Each port of a wafer pod opener is levelled by two jack screws, and we need the block that each one stands in. It fixes to the vertical front face of a sill 50 mm high.

Take as datum the point on that face at the sill's lower edge, on the jack screw's centre line. The sill has two M4 threads, 14 mm to each side and 7 mm up. The jack screw is an M6 × 20 with its hexagon head on top. Its axis is vertical, 7.5 mm in front of the face. The head, 4 mm high, bears under a foot whose underside is 28 mm up and must move 3 mm either way.

In the worst case one jack carries a whole port with its pod, 500 N. It is set once, indoors. We need 600 a year.

The load stands 7.5 mm off the sill, so the block wants to tip about its lower edge: 500 × 7.5 = 3,750 N mm. The two M4 screws sit 7 mm above that edge and share 3,750 / 7 = 536 N, which is light work for them.

I mill the block from 6061-T6, 46 wide, 15 deep and 14 high. The M6 thread goes right through the height. With the foot at its middle setting, 10 mm of the screw is engaged; 3 mm higher, 7 mm is still in.

The M4 heads are sunk 4.5 mm, just below the front face. Outline and screw seats come from the front in one holding. A second faces off the back, where the stock was gripped, and the jack thread needs a third. The outline's corners have 1 mm radii.

The model, in FreeCAD:

```python
"""Jack block. The origin lies 9 mm behind the brief's datum, inside the sill; Y points back and Z up."""

import FreeCAD as App
import Part
from FreeCAD import Vector

BACK = Vector(0, 1, 0)
DOWN = Vector(0, 0, -1)
SIDES = (-1, 1)
PLATE_T = 15
SILL_T = 12
SILL_Y = PLATE_T - 2 * SILL_T  # the sill's front face
JACK_W, JACK_DEPTH, JACK_H = 46, 15, 14
CLEARANCE = {2: 2.4, 3: 3.4, 4: 4.5, 5: 5.5, 6: 6.6, 8: 9}
COUNTERBORE = {2: 4.2, 3: 6, 4: 8, 5: 9.5, 6: 11, 8: 14}


def drill(shape, d, depth, points, way):
    for p in points:
        shape = shape.cut(Part.makeCylinder(d / 2, depth, p, way))
    return shape


block = Part.makeBox(JACK_W, JACK_DEPTH, JACK_H, Vector(-JACK_W / 2, SILL_Y - JACK_DEPTH, 0))
block = block.makeFillet(1, [e for e in block.Edges if e.BoundBox.YLength > JACK_DEPTH / 2])

# Clearance holes, with their counterbores
seats = [Vector(s * 14, SILL_Y - 10.5, JACK_H / 2) for s in SIDES]
block = drill(block, CLEARANCE[4], 10.5, seats, BACK)
block = drill(block, COUNTERBORE[4], 4.5, seats, -BACK)

# Tapped hole, through the block
block = drill(block, 6, JACK_H, [Vector(0, SILL_Y - JACK_DEPTH / 2, JACK_H)], DOWN)

result = block
Part.show(result)
```
